- At a robot joint's turning seam, a rubber band needs a smooth face to run on. This part is that face, and it keeps the band off the painted casting.
- Datum: the running face, z = 0, with z into the housing.
- Housing: end at z = 0.8, 118 mm outside. Its mouth is 115 mm across down to z = 2, then steps in to 110 mm.
- Band: 112 mm inside, 115.6 mm outside. It turns, and presses on the face all round.
- A steel clamp, 112 mm across, turns inside the band. Its side lies 0.3 mm from the running face and must not rub.
- Up to 180°/s, dry, with dust and splashes.
- 12,000 a year.

The rubbing speed is low, 3.14 × 0.058 = 0.18 m/s, but nobody will grease this seam. PTFE runs dry against rubber with little drag. The ring is turned and parted from tube.

In section it is a flange with a spigot. The flange is 0.8 mm thick and covers the housing's end out to 118 mm, so the band never touches the casting. The spigot fills the mouth to z = 2 and is 0.1 mm larger than it in diameter. That light press holds the ring during assembly; in use the band pushes it home.

A gap of 0.3 mm to the turning clamp is little for a soft ring. Inside the band's track the face is cut back by 0.5 mm, which makes the gap 0.8 mm as far out as 111 mm across. From there the cut slopes out to the track at 112 mm, so at the clamp's outer edge the gap narrows again toward 0.3 mm: it clears, but with little to spare. The ring reaches inward to 104 mm.

The part in CadQuery (millimetres):

```python
"""Large wear ring. The origin is the joint's centre: the running face, the brief's z = 0, lies at z = -65 here, and z points into the housing in both."""

import cadquery as cq

clamp_outside = 56
radius, out = 59, 65  # housing
gear = 55  # gear, size 25
thickness, flange, land, relief, press = 2, 0.8, 1.5, 0.5, 0.05
end = flange - out


def wear_ring_section():
    """Its flange covers the housing's end; the rubber band runs on it and presses it home. Over a clamp it is relieved."""
    low = -out
    inside, spigot = gear - 3, radius - land + press
    under = [(inside, low + relief), (clamp_outside - relief, low + relief), (clamp_outside, low)]
    return [(inside, low + thickness), *under, (radius, low), (radius, end), (spigot, end), (spigot, low + thickness)]


corners = wear_ring_section()

result = cq.Workplane("XZ").polyline(corners).close().revolve(360, (0, 0, 0), (0, 1, 0))
```
